A laser distance sensor of 28 g has to stand at a fixed height on a small bracket. The missing piece goes between the two. Datum: the line where the bracket's shelf meets its upright web, at mid width.

1. The shelf is flat, 29 mm wide, and runs 26 mm forward from the web.
2. The web stands 15 mm above the shelf and is 6 mm thick. It has two 4.5 mm holes 18 mm apart, 7 mm above the shelf, open from behind.
3. The sensor's underside lies 21 mm above the shelf. Its two 4.5 mm through holes are 16 mm apart and 7 mm in front of the web.
4. The sensor must not shift when knocked; it measures where the machine stands.
5. Shipyard dust and spatter.
6. 3,000 a year.

A solid block does this with six flat faces and four holes. A folded sheet bracket would be lighter, but it could be bent by a knock, and the sensor would then misread its place.

The block is sawn from larger 6061-T6 flat bar, as none is stocked in its sizes, and milled to 29 by 26 by 21 mm, so it fills the shelf and carries the sensor at its height without shims. It is anodised against damp.

All four holes are M4, tapped 7.5 mm deep: two in the back for screws through the web, and two in the top for screws through the sensor. The two pairs run towards each other. With their drill runout the upper holes end 2.4 mm above the back ones, so the bores don't meet.

CAD program (CadQuery, mm):

```python
"""Sensor post. z = 0 is the shelf and x = 0 its mid width; y runs forward, with the web's face at y = -6."""

import cadquery as cq

PITCH = {2: 0.4, 2.5: 0.45, 3: 0.5, 4: 0.7, 5: 0.8, 6: 1}
BRACKET_WIDE = 29
BRACKET_Y = (-31, 20)
BRACKET_THICK = 8
WEB_Y = (-12, -6)
WEB_SCREWS = 18
WEB_SCREW_Z = 15
POST_HIGH = 21
UNIT_SCREWS = 16
UNIT_SCREW_Y = 1


def tapped_holes(body, mouth, points, d, depth):
    """Cut tapped holes at these points of the mouth plane, whose normal is out of the metal."""
    pitch = PITCH[d]
    return (
        body.copyWorkplane(mouth)
        .pushPoints(points)
        .cboreHole(d - pitch, d, depth, depth + 3 * pitch)
    )


def make_sensor_post():
    post = cq.Workplane("XY", origin=(0, (WEB_Y[1] + BRACKET_Y[1]) / 2, 0)).box(
        BRACKET_WIDE, BRACKET_Y[1] - WEB_Y[1], POST_HIGH, centered=(True, True, False)
    )

    web_face = cq.Workplane("XZ", origin=(0, WEB_Y[1], 0))
    web_places = [(side * WEB_SCREWS / 2, WEB_SCREW_Z - BRACKET_THICK) for side in (-1, 1)]
    post = tapped_holes(post, web_face, web_places, 4, 7.5)

    top = cq.Workplane("XY", origin=(0, 0, POST_HIGH))
    unit_holes = [(side * UNIT_SCREWS / 2, UNIT_SCREW_Y) for side in (-1, 1)]
    return tapped_holes(post, top, unit_holes, 4, 7.5)


result = make_sensor_post()
```
